Each stage has two fixed raceway pieces in its crossed roller guide, so 600 a year. Datum: roller centre line at mid-length; x along, y into the piece, z up.

Eleven 3 x 2.9 mm rollers, tilted +45 and −45 degrees in turn, run at y=0; the opposite piece's face is y=−0.5. Their cage, 50 long with a web 7 high and 0.7 thick and a core 2.6 square, set cornerwise in both Vs, moves up to ±4.55 in a hard stop. Screws in both ends, centred at y=4.25 (M2.5 stud 4.5 long, head 6.5 diameter), catch a cage that creeps but must stay clear in normal moves. The piece stands on a seat at z=−4 against a wall at y=9, with M2.5 threads below at x=0, ±18.5, y=5.5. The table passes at z=4.5. End to end there is 70 mm, heads included. The worst roller presses with 70 N; greased, clean air.

Rollers need a hard, true track, so this is 100Cr6, milled, hardened and ground. The 90 degree V puts each flank 1.5 mm from the centre line, the roller's radius. A slot 0.6 wide at its root gives the grinding wheel room. About 1.9 mm of flank carries each roller; 70 N gives 0.418 x √(70 x 210,000 / (1.9 x 1.5)) = 950 MPa, low for this steel.

A length of 60 mm leaves 30 − 25 − 4.55 = 0.45 mm between cage and end screw at the furthest move. The V's mouths have a lead-in for sliding the loaded cage in.

Three M2.5 heads sink into 5 mm counterbores. The 8.5 mm width takes them with 1.5 mm of steel left beside the raceway and 1 mm at the back. Height is 8 mm, half a millimetre under the table. The end threads are 5.5 deep for the 4.5 mm studs.

The part in build123d (millimetres):

```python
"""Inner rail."""

import math
from build123d import *

PITCH = {2: 0.4, 2.5: 0.45, 3: 0.5, 4: 0.7}
CLEARANCE = {2: 2.4, 2.5: 2.9, 3: 3.4, 4: 4.5}
COUNTERBORE = {2.5: (5, 2.8), 3: (6.5, 3.3), 4: (8, 4.5)}  # diameter, depth
DRILL_POINT = 140
MOUTH = 0.2  # countersink of a tapped hole, a side
EDGE = 0.3  # edge break and lead-in
HOLE_PITCH = 18.5
RAIL_LENGTH, RAIL_HEIGHT = 60, 8
INNER_WIDTH = 8.5
RAIL_GAP = 1
GUIDE_Y = 22
INNER_HOLE_Y = 16.5
ROLLER_D = 3
VEE_RELIEF = (0.6, 2.3)  # slot at the root of the V: width, depth from the rollers' centre
END_THREAD = 5.5
END_OFFSET = 4.25  # from the rollers' centre line: the end screw's head catches the corner of the cage's core and clears the wall behind the rail by 1.5
RAIL_FACE = RAIL_GAP / 2
VEE_DEPTH = ROLLER_D / math.sqrt(2)
ROW = (-HOLE_PITCH, 0, HOLE_PITCH)
AHEAD, BEHIND = Rotation(0, 90, 0), Rotation(0, -90, 0)
FAR = Rotation(-90, 0, 0)


def point_length(d):
    return d / 2 / math.tan(math.radians(DRILL_POINT / 2))


def pilot_depth(d, depth):
    """A blind tap hole is drilled three pitches deeper than its thread."""
    return depth + 3 * PITCH[d]


class Turned(BasePartObject):
    """A profile of (radius, z) corners, revolved about z."""

    def __init__(self, corners, mode=Mode.ADD):
        with BuildPart(mode=Mode.PRIVATE) as turned:
            with BuildSketch(Plane.XZ):
                with BuildLine():
                    Polyline(*corners, close=True)
                make_face()
            revolve(axis=Axis.Z)
        super().__init__(turned.part, mode=mode)


class TappedHole(Turned):
    """A metric thread at its major diameter, countersunk; a blind one ends in its pilot hole."""

    def __init__(self, d, depth, blind=True, drilled=None):
        r, core, pilot = d / 2, (d - PITCH[d]) / 2, drilled or pilot_depth(d, depth)
        end = [(core, -depth), (core, -pilot), (0, -pilot - point_length(2 * core))] if blind else [(0, -depth)]
        super().__init__([(0, 0), (r + MOUTH, 0), (r, -MOUTH), (r, -depth), *end], Mode.SUBTRACT)


class ScrewHole(Turned):
    """Clearance hole and counterbore for a socket cap screw."""

    def __init__(self, d, depth):
        r, (head, sunk) = CLEARANCE[d] / 2, COUNTERBORE[d]
        super().__init__([(0, 0), (head / 2, 0), (head / 2, -sunk), (r, -sunk), (r, -depth), (0, -depth)], Mode.SUBTRACT)


class Span(BaseSketchObject):
    """A rectangle between two pairs of limits, with rounded corners if a radius is given."""

    def __init__(self, u, v, radius=0, mode=Mode.ADD):
        with BuildSketch(mode=Mode.PRIVATE) as span:
            with Locations((sum(u) / 2, sum(v) / 2)):
                Rectangle(abs(u[1] - u[0]), abs(v[1] - v[0]))
            if radius:
                fillet(span.vertices(), radius)
        super().__init__(span.sketch, mode=mode)


def both(half):
    return -half, half


def places(points, way):
    return [Pos(*p) * way for p in points]


def rail_blank(width):
    """Origin on the rollers' centre line; the rail lies toward +y, with a 90 degree V in its face."""
    with BuildPart() as blank:
        with BuildSketch(Plane.YZ) as section:
            Span((RAIL_FACE, RAIL_FACE + width), both(RAIL_HEIGHT / 2))
            chamfer(section.vertices().group_by(Axis.X)[-1], EDGE)
            RegularPolygon(VEE_DEPTH, 4, mode=Mode.SUBTRACT)
            Span((0, VEE_RELIEF[1]), both(VEE_RELIEF[0] / 2), mode=Mode.SUBTRACT)
        extrude(amount=RAIL_LENGTH / 2, both=True)
        # Lead-in for the rollers at both mouths of the V
        with Locations(*places([(x, 0, 0) for x in both(RAIL_LENGTH / 2)], FAR * Rot(0, 0, 90))):
            Turned([(0, 0), (VEE_DEPTH + EDGE, 0), (0, VEE_DEPTH + EDGE)], Mode.SUBTRACT)
        with Locations(Pos(RAIL_LENGTH / 2, END_OFFSET, 0) * AHEAD, Pos(-RAIL_LENGTH / 2, END_OFFSET, 0) * BEHIND):
            TappedHole(2.5, END_THREAD)
    return blank.part


sunk = COUNTERBORE[3][1]

with BuildPart() as rail:
    add(rail_blank(INNER_WIDTH))
    with Locations(*[(x, GUIDE_Y - INNER_HOLE_Y, RAIL_HEIGHT / 2) for x in ROW]):
        ScrewHole(2.5, RAIL_HEIGHT)

result = rail.part
```
